A blue armour plate, roughly 60 × 50 mm, covers the outside of a toy robot's left forearm. Children will grip and knock its edges. Distances "out" are from the arm's middle plane.

- The forearm's outer face lies 14 mm out. It has two round seats, 5.5 mm across and 9.5 mm apart along the plate, whose floors lie 10.5 mm out.
- Each floor is 1.6 mm thick and takes a tapping screw, 2.6 × 8 mm, driven from inside the arm.
- Round the seats the face is flat for 10 mm above their line and 5 mm below it.
- When the elbow bends, the upper arm passes under the plate. It reaches 14.4 mm out.
- No screw may show from outside.

Make 60,000 a year.

A push on the plate's edge tries to rock it on two screws that stand close together. The supports therefore matter more than the plate.

Two posts, 5.2 mm across, go down into the seats and take the screws from inside. A gusset 1.2 mm thick runs across each post and bears on the forearm's face on both sides of the screws, so the face takes the rocking. A rib joins the posts.

The plate is ABS, moulded outward, with a face 2 mm thick and a turned-in rim that stiffens it. The rim ends 15.6 mm out, which clears the upper arm by 1.2 mm when the elbow bends.

The pilot holes are 7.3 mm deep for the 6.4 mm of screw that enters them, so a screw never bottoms. The outer edge is rounded to 0.6 mm. Five short ribs and one raised panel decorate the face, and all draw with it.

CAD program (build123d, mm):

```python
"""Left shield."""

import math
from functools import cache
from build123d import *

DRAFT = 1.5
FINE = 0.6  # draft of posts and bores
SCREW_L = 8
PILOT_D = 2.1
POST_D = 5.2
WELL_FLOOR = 1.6
FRONT, SIDE, TOP = Plane.XZ, Plane.YZ, Plane.XY


def oblong(u0, u1, v0, v1, r=0):
    return [(u0, v0, r), (u1, v0, r), (u1, v1, r), (u0, v1, r)]


def turns(outline):
    """Each corner with its radius, the directions into and out of it, and the angle between them."""
    points = [Vector(*corner[:2]) for corner in outline]
    for k, (p, corner) in enumerate(zip(points, outline)):
        a, b = (p - points[k - 1]).normalized(), (points[(k + 1) % len(points)] - p).normalized()
        yield p, corner[2] if len(corner) > 2 else 0, a, b, math.atan2(a.cross(b).Z, a.dot(b))


def inset(outline, by):
    """The outline with every side moved inward; its corner radii follow."""
    corners = list(turns(outline))
    by *= math.copysign(1, sum(corner[4] for corner in corners))
    out = []
    for p, r, a, b, angle in corners:
        q = p + Vector(-a.Y - b.Y, a.X + b.X) * (by / (1 + a.dot(b)))
        r = r and r - by * math.copysign(1, angle)
        out.append((q.X, q.Y, r if r > 0.05 else 0))
    return out


def bends(outline):
    """Each corner as the start, middle, end and centre of its arc, and the arc's angle."""
    for p, r, a, b, angle in turns(outline):
        start, end = p - a * (r * math.tan(abs(angle) / 2)), p + b * (r * math.tan(abs(angle) / 2))
        centre = start + Vector(-a.Y, a.X) * math.copysign(r, angle)
        yield start, centre + (p - centre).normalized() * r if r else p, end, centre, math.degrees(angle) if r else 0


def sketch(view, outline, height=0):
    """The outline as a face."""
    arcs, edges = list(bends(outline)), []
    for (start, middle, end, _, angle), following in zip(arcs, arcs[1:] + arcs[:1]):
        if angle:
            edges.append(Edge.make_three_point_arc(start, middle, end))
        if (following[0] - end).length > 1e-6:
            edges.append(Edge.make_line(end, following[0]))
    return view.offset(height) * Face(Wire(edges))


def flat(*points):
    return Face(Wire.make_polygon(points))


def pad(view, outline, a, b, draft=DRAFT, edge=0):
    """The outline extruded from height a to height b, narrowing by the draft; edge rounds its far rim."""
    high = inset(outline, abs(b - a) * math.tan(math.radians(draft)))
    low = [(*corner[:2], 0) if not top[2] else corner for corner, top in zip(outline, high)]
    below, above = list(bends(low)), list(bends(high))
    up, down, faces = Vector(0, 0, b), Vector(0, 0, a), [sketch(TOP, low, a), sketch(TOP, high, b)]
    for k, (p, q) in enumerate(zip(below, above)):
        if (p[0] - below[k - 1][2]).length > 1e-6:
            faces.append(flat(below[k - 1][2] + down, p[0] + down, q[0] + up, above[k - 1][2] + up))
        if p[4]:
            faces.append(Face.revolve(Edge.make_line(p[0] + down, q[0] + up), abs(p[4]), Axis(p[3], (0, 0, p[4]))))
    solid = Solid(Shell(faces))
    if edge:
        solid = solid.fillet(edge, [e for e in solid.edges() if abs(e.center().Z - b) < 1e-6])
    return view * solid


def slab(view, outline, a, b):
    """A straight extrusion."""
    return Solid.extrude(sketch(view, outline, a), view.z_dir * (b - a))


def spot(view, at, height):
    return view.from_local_coords((*at[:2], height))


def turned(profile, origin, way, seam=None):
    """A profile of (radius, height) revolved about the line from origin along way."""
    radial = Vector(seam) if seam else Plane(origin, z_dir=way).x_dir
    view = Plane(origin, radial, radial.cross(Vector(way)))
    return Solid.revolve(sketch(view, profile), 360, Axis(origin, way))


def bore(view, at, d, a, b, lead=0.3, draft=0):
    """A hole from its mouth at height a to height b, with a lead-in."""
    length, r = abs(b - a), d / 2
    profile = [(0, -0.2), (r + lead + 0.2, -0.2), (r, lead), (r - length * math.tan(math.radians(draft)), length), (0, length)]
    return turned(profile, spot(view, at, a), view.z_dir * (b - a) / length)


def onto(view, plane, at, lift=0):
    """Where a point of the view falls on the plane."""
    p = spot(view, at, 0)
    return p + view.z_dir * (((plane.origin - p).dot(plane.z_dir) + lift) / view.z_dir.dot(plane.z_dir))


def relief(view, plane, outline, height, bevel=0.25, root=0.2):
    """A raised panel on a facet, or with a negative height the tool for a sunk one. Its flanks draw along the view."""
    low = [onto(view, plane, corner, -math.copysign(root, height)) for corner in outline]
    high = [onto(view, plane, corner, height) for corner in inset(outline, bevel)]
    return Solid(Shell([flat(*low), flat(*high), *[flat(low[k - 1], low[k], high[k], high[k - 1]) for k in range(len(low))]]))


def post(view, at, top, root, d=POST_D, hole=PILOT_D):
    """A cored screw post with a lead-in."""
    length = abs(root - top)
    taper = length * math.tan(math.radians(FINE))
    profile = [(hole / 2 + 0.3, 0), (d / 2 - 0.3, 0), (d / 2, 0.3), (d / 2 + taper, length), (hole / 2 - taper, length), (hole / 2, 0.3)]
    return turned(profile, spot(view, at, top), view.z_dir * (root - top) / length)


def cut(*tools):
    add(list(tools), mode=Mode.SUBTRACT)


FOREARM_X = 14
SHIELD_SCREWS, SHIELD_FOOT = [(-27.5, -5.5), (-37, -5.5)], 10.5
RECEIVER_X = 10.5
SHIELD = [(-9, 29.5, 1), (-23.5, 26.5), (-26, 22.5), (-49.5, 20.5, 1), (-60, -3, 2), (-60.5, -17.5, 1), (-32, -19.5, 60), (-12, -18, 4), (1, 0, 1)]
SHIELD_IN, SHIELD_OUT, SHIELD_WALL = 15.6, 19.2, 2


@cache
def make_shield(side):
    face, inside = SIDE.offset(SHIELD_OUT), SHIELD_OUT - SHIELD_WALL + 0.2
    foot = FOREARM_X if side > 0 else RECEIVER_X
    (y0, z0), (y1, _) = SHIELD_SCREWS
    with BuildPart() as part:
        add(pad(SIDE, SHIELD, SHIELD_IN, SHIELD_OUT, 4, 0.6))
        cut(pad(SIDE, inset(SHIELD, SHIELD_WALL), SHIELD_IN - 0.1, SHIELD_OUT - SHIELD_WALL, 4))
        add([relief(SIDE, face, oblong(y - 1.2, y + 1.2, -17.4, -15.2), 0.9, 0.4) for y in (-14, -21, -28, -35, -42)])
        add(relief(SIDE, face, [(-13, -4), (-22, -12.5), (-42, -13.5), (-26, -7.5)], 0.7, 0.9))
        # Two posts, and gussets through them that bear on the forearm on both sides of the screws
        gusset = slab(FRONT, [(inside, -16), (foot, -12.5), (foot, 4), (inside, 13)], 0, 60)
        add([post(SIDE, at, SHIELD_FOOT, inside) for at in SHIELD_SCREWS])
        add([pad(SIDE, oblong(y - 0.6, y + 0.6, -20, 24), foot, inside, -DRAFT) & gusset for y in (y0, y1)])
        add(pad(SIDE, oblong(y1, y0, z0 - 0.6, z0 + 0.6), foot, inside, -DRAFT))
        cut(*[bore(SIDE, at, PILOT_D, SHIELD_FOOT, SHIELD_FOOT + SCREW_L - WELL_FLOOR + 0.9, draft=FINE) for at in SHIELD_SCREWS])
        if side < 0:
            mirror(about=SIDE, mode=Mode.REPLACE)
    return part.part


result = make_shield(1)
```
